This piece joins a carrying handle to a feeder's frame and lets it stand upright or lean 15 degrees back. Places are from the pivot, in side view: 0 degrees is rearward, 90 is up.

- Frame plates: 22 mm apart; pivot bolt 12 mm.
- Lock pin: 10 mm, from the far plate, at 64 mm and 214 degrees. Fixed stop pin: 6 mm, at 22 mm and 0 degrees.
- Handle joint: vertical axis 38 mm behind the pivot, from 22 to 88 mm up. Sleeves of 30 mm bore go over it. On its rear: two 4 mm rivets at 30 and 40 mm up, an 8 mm button at 63, a 5 mm lock pin at 76.
- Inside the joint: a 25 mm connector at the top; a 6 mm cable in a 10 mm sleeve leaves below.
- A 4.5 mm cable crosses in front of the pivot, 5 mm to the near side of the middle.
- Load: 200 N, square to its 304 mm radius, at a grip 298 mm up.
- Outdoors, wet. 200 a year.

The hand's 200 N makes 61 N m at the pivot. A joint between foot and tube would sit in that load, so both are milled from one block of aluminium.

The foot is 21.8 mm thick, to turn between the plates. Two 10.1 mm holes, 15 degrees apart at 64 mm radius, give the two settings. A short slot round the stop pin ends the swing there, so the lock pin finds its hole. The arm to these holes keeps only the 12 mm next to the far plate, which leaves the near side free for the crossing cable. The lock pin pushes with 61 / 0.064 = 950 N. At the arm's narrowest, about 15 mm wide, that gives roughly 80 MPa, the highest stress in the piece away from the edges of holes.

The tube is 29.95 mm outside and 25 mm inside, with a floor 4 mm up and a 10 mm hole below for the cable. At the 8.5 mm button hole bending reaches about 50 MPa, taken over the section that is left. The very edges of the tube's holes see about three times the plain tube's stress: 110 MPa at the button, 125 MPa at the lower rivet. Aluminium 6061-T6, which yields at about 275 MPa, bears that.

CAD program (CadQuery, mm):

```python
"""Stem foot. Foot and stem tube in one, about the handle's pivot: x points rearward, y up, z to the far plate.

HANDLE_PIVOT, STEM, FOOT_TOP, TUBE_TOP, BUTTON_UP, LOCK_PIN_UP and SLEEVE_RIVETS count from the feeder's zero, 176 mm in front of the pivot and 254 mm below it.
"""

import math
import cadquery as cq

LEAD_IN = 0.4


def polar(centre, radius, angle):
    return centre[0] + radius * math.cos(math.radians(angle)), centre[1] + radius * math.sin(math.radians(angle))


def offset_of(place, origin):
    return place[0] - origin[0], place[1] - origin[1]


INDEX_D = 10.1
HANDLE_PIVOT, STEM, HANDLE_TILT = (176, 254), 214, 15
HANDLE_LOCK_R = 64
HANDLE_LOCK_ANGLE = 214
HANDLE_STOP_R = 22
FOOT_EDGE = [(-68, -33, 9), (-43, -64, 9), (-14, -15, 25), (53, -8, 4), (53, 22, 0), (23, 22, 0), (23, 14, 4.2), (-10, 14, 14), (-24, -8, 25)]
FOOT_W = 21.8
FOOT_TOP = 276
FOOT_RUN_OUT = 32
BOLT_D = 12
TAIL_FROM, TAIL_T = -15, 12  # the tail leaves room for the crossing cable
TUBE_D, TUBE_BORE, TUBE_TOP, CABLE_BORE = 30, 25, 342, 10
SLEEVE_D = 38
BUTTON_UP = 317
LOCK_PIN_UP = 330
SLEEVE_RIVETS = (284, 294)
RIVET_HOLE = 4.1
BUTTON_HOLE = 8.5
LOCK_PIN_HOLE = 5.5
TUBE_FLOOR = 4

NECK_X, NECK_Y = offset_of((STEM, FOOT_TOP), HANDLE_PIVOT)


def neck(up=0):
    """A workplane across the stem, facing up, at that height above the foot."""
    return cq.Workplane("ZX", origin=(NECK_X, NECK_Y + up, 0))


NECK_HOLES = [*((up, RIVET_HOLE) for up in SLEEVE_RIVETS), (BUTTON_UP, BUTTON_HOLE), (LOCK_PIN_UP, LOCK_PIN_HOLE)]

top = TUBE_TOP - FOOT_TOP

foot = (
    cq.Workplane("XY", origin=(0, 0, -FOOT_W / 2))
    .polyline([(x, y) for x, y, _ in FOOT_EDGE])
    .close()
    .extrude(FOOT_W)
)
for x, y, radius in FOOT_EDGE:
    if radius:
        foot = foot.edges(cq.selectors.NearestToPointSelector((x, y, 0))).fillet(radius)

tail_room = cq.Workplane("XY", origin=(-100, -100, -FOOT_W / 2)).box(TAIL_FROM + 100, 200, FOOT_W - TAIL_T, centered=False)
run_out = (
    cq.Workplane("XY", origin=(NECK_X, NECK_Y, 0))
    .polyline([(FOOT_RUN_OUT / 2, 0), (FOOT_RUN_OUT / 2 + 4, -4), (FOOT_RUN_OUT / 2 + 4, 0)])
    .close()
    .revolve(360, (0, 0, 0), (0, 1, 0))
)
tube = neck().circle((TUBE_D - 0.05) / 2).extrude(top).faces(">Y").edges().chamfer(0.8)
foot = foot.cut(tail_room).cut(run_out).union(tube)

# tube bore and cable bore
foot = (
    foot.copyWorkplane(neck(top))
    .pushPoints([(0, 0)])
    .cskHole(TUBE_BORE, TUBE_BORE + 2 * LEAD_IN, 90, top - TUBE_FLOOR)
    .copyWorkplane(neck(TUBE_FLOOR))
    .pushPoints([(0, 0)])
    .hole(CABLE_BORE, 40)
)

# holes in the stem's back
back = cq.Workplane("YZ", origin=(NECK_X + SLEEVE_D / 2, NECK_Y, 0))
for up, d in NECK_HOLES:
    foot = foot.copyWorkplane(back).pushPoints([(up - FOOT_TOP, 0)]).hole(d, 10)

# pivot bolt, handle lock holes and handle stop slot
far_side = cq.Workplane("XY", origin=(0, 0, FOOT_W / 2))
stop_half_turn = HANDLE_TILT / 2 - 0.6
stop_run = 2 * HANDLE_STOP_R * math.sin(math.radians(stop_half_turn))
stop_middle = polar((0, 0), HANDLE_STOP_R * math.cos(math.radians(stop_half_turn)), HANDLE_TILT / 2)
foot = (
    foot.copyWorkplane(far_side)
    .pushPoints([(0, 0)])
    .cskHole(BOLT_D, BOLT_D + 2 * LEAD_IN, 90)
    .copyWorkplane(far_side)
    .pushPoints([polar((0, 0), HANDLE_LOCK_R, HANDLE_LOCK_ANGLE + turn) for turn in (0, HANDLE_TILT)])
    .cskHole(INDEX_D, INDEX_D + 2 * LEAD_IN, 90)
    .copyWorkplane(far_side)
    .pushPoints([stop_middle])
    .slot2D(stop_run + 6.5, 6.5, 90 + HANDLE_TILT / 2)
    .cutThruAll()
)

result = foot
```
